We need 400,000 eyes a year for a plush toy chick, two on each. They should look like glossy black beads half lost in the fur.

- The toy's shell is HIPS under 5 mm of pile. The pile has a punched hole of 6.6 mm.
- Each eye has a blind round socket of 3.5 mm, 5.5 mm deep, with a 0.3 mm lead-in. The socket wraps only two thirds of the way round.
- The shell slants by about 45 degrees there. The middle of the socket's mouth lies about level with its surface, in a well 7.6 mm wide.
- The eye must not stand out beyond the tips of the pile.
- A child's pull of 90 N must not bring it off.

Black ABS takes a gloss straight from the mould and cements to HIPS, so bead and stem are one piece.

The bead is a 6.6 mm ball that fills the hole in the pile. The flat under it is 3.8 mm wide and settles 0.1 mm into the socket's lead-in, which is 4.1 mm wide at the mouth. The ball's centre then stands 2.6 mm above the mouth, which on the slanting shell is 1.5 mm off the surface, so the ball reaches out 4.8 mm: about level with the pile and no further.

The stem is 3.4 mm thick and 5.2 mm long, with a chamfered end and 0.2 mm left below it for cement. Less the chamfers at both ends, about 33 mm² are glued, so 90 N along the stem makes 2.7 MPa in shear. A pull square to the slanting shell also bends the stem: 64 N across it, 2.7 mm above its root, bring the root to about 55 MPa with the tension, and ABS yields at about 45. So the stem is too weak on its own, and the well behind the ball is filled too, level with the shell, with a gap-filling two-part acrylic cement that holds the ball itself. The ball is sunk 1.8 mm into the shell, a cap of 37 mm²; the flat takes up to 12 of them and the shell's curve a few more, so about 20 mm² are bedded. They take the 64 N across at 3.2 MPa, where such cements usually hold 5 or more on both plastics. The stem keeps the 64 N along it, which make about 9 MPa at its root. A pull test in both directions has to confirm the bond.

A 1.5 mm core runs up the stem and 3 mm into the ball, so that the thick middle doesn't sink and spoil the gloss. The mould parts round the ball's middle, where the pile hides the line.

CAD program (FreeCAD, mm):

```python
"""Eye. A glossy bead on a cored stem; the stem is cemented in its socket and the ball in the well. z = 0 is the flat under the ball, which ends 0.1 mm below the socket's mouth."""

import FreeCAD as App
import Part
from FreeCAD import Vector

LEAD_IN = 0.3  # chamfer on pegs, shafts and the mouths of bores
EYE_D = 6.6
EYE_BACK = 2.7
EYE_STEM_D = 3.4
EYE_STEM_L = 5.5
EYE_CORE_D = 1.5

ball = Part.makeSphere(EYE_D / 2, Vector(0, 0, EYE_BACK))
below = Part.makeBox(EYE_D, EYE_D, EYE_D, Vector(-EYE_D / 2, -EYE_D / 2, -EYE_D))
bead = ball.cut(below)

foot = Vector(0, 0, LEAD_IN - EYE_STEM_L)
stem = Part.makeCylinder(EYE_STEM_D / 2, EYE_STEM_L, foot)
stem = stem.makeChamfer(LEAD_IN, [e for e in stem.Edges if e.BoundBox.ZMax < foot.z + 0.01])
core = Part.makeCylinder(EYE_CORE_D / 2, EYE_STEM_L + EYE_BACK, foot)
bead = bead.fuse(stem).removeSplitter().cut(core)

result = bead
Part.show(result)
```
